The chassis of a small mobile robot is a folded steel trough closed by a plate. It needs a cross wall at two places: behind the battery, and between the rear castors. One design must serve both.

Sizes are from the trough's centreline and the floor:
- Inside, the trough is 194 mm wide. Its floor is at 53 mm, with 3 mm inside bend radii, and the plate's underside is at 156 mm.
- At the front place the battery's plug passes through: 32 mm wide, from 95 to 125 mm high. At the rear place power leads up to 8 mm thick pass near the middle.
- At the rear place two electrical units hang on the wall by M4 screws, at 42 and 78 mm to one side, 63.5 and 145.5 mm high. They weigh under 0.3 kg each.
- The wall keeps the trough square when a castor hits a step.

Dry indoor use; 600 a year.

Both places want a flat wall that fills the section, so this is one laser-cut blank of 3 mm S235, 194 × 103 mm, with no bends. It is welded in along its edges and powder coated with the chassis. The two lower corners are cut off by 5 mm, which clears the trough's 3 mm bend radii and lets the straight edges seat.

One window serves both uses. It is 40 mm wide, which leaves the plug 4 mm on each side, and runs from 75 to 150 mm high, so the rear leads can pass at whatever height suits them. Its corners have a 6 mm radius. A strip of 22 mm stays below it and 6 mm above, where the plate backs it up. On a bare laser-cut edge the rear power leads could chafe through to the chassis. The rear window therefore gets a slotted nylon edge strip for 3 mm sheet, about 220 mm long, pushed on after coating and before the units and leads go in; the front one stays bare for the plug. The strip's sides reach less than 4 mm over the sheet, because the nearer unit begins 4 mm from the window.

The four M4 holes are tapped straight into the sheet: 3 mm gives four turns, enough for units this light. The front wall carries the same holes unused, which costs less than keeping a second part.

The part in OpenSCAD (millimetres):

```openscad
// Bulkhead.

$fn = 96;

SIDES = [-1, 1];
TUB_X = 100;
TUB_Z = 50;
SHEET = 3;
PLATE_Z = 160;  // top of the chassis plate, which is as thick as the screws that go into it
PLATE_T = 4;
PLATE_LOW = PLATE_Z - PLATE_T;
BAY_X = TUB_X - SHEET;
BAY_Z = TUB_Z + SHEET;
TAIL_UNITS = [42, 78];  // breaker and fuse block on the rear wall: how far each one's middle lies to the side
TAIL_Z = (BAY_Z + PLATE_LOW) / 2;  // the height of their middles
UNITS = [[36, 70, 68], [24, 70, 50]];  // sizes of the breaker and the fuse block
EAR = 6;

eps = 0.01;


// Extrudes a flat outline, drawn in x and z, from start to end along y.
module prism(start, end) {
    translate([0, end, 0])
        rotate([90, 0, 0])
            linear_extrude(end - start)
                children();
}


// Rectangle between two corners, with rounded corners.
module rect(x, y, r) {
    translate([x[0], y[0]])
        offset(r)
            offset(delta = -r)
                square([x[1] - x[0], y[1] - y[0]]);
}


module tail_ears(d) {
    for (k = [0 : len(TAIL_UNITS) - 1], s = SIDES)
        translate([TAIL_UNITS[k], TAIL_Z + s * (UNITS[k][1] / 2 + EAR)])
            circle(d = d);
}


module bulkhead() {
    x = BAY_X;
    low = BAY_Z;
    top = PLATE_LOW;

    difference() {
        prism(0, SHEET)
            polygon([[x - 5, low], [x, low + 5], [x, top], [-x, top], [-x, low + 5], [5 - x, low]]);
        prism(-eps, SHEET + eps)
            rect([-20, 20], [75, 150], 6);  // on the rear wall a nylon edge strip lines it
        prism(-eps, SHEET + eps)
            tail_ears(4);
    }
}


bulkhead();
```
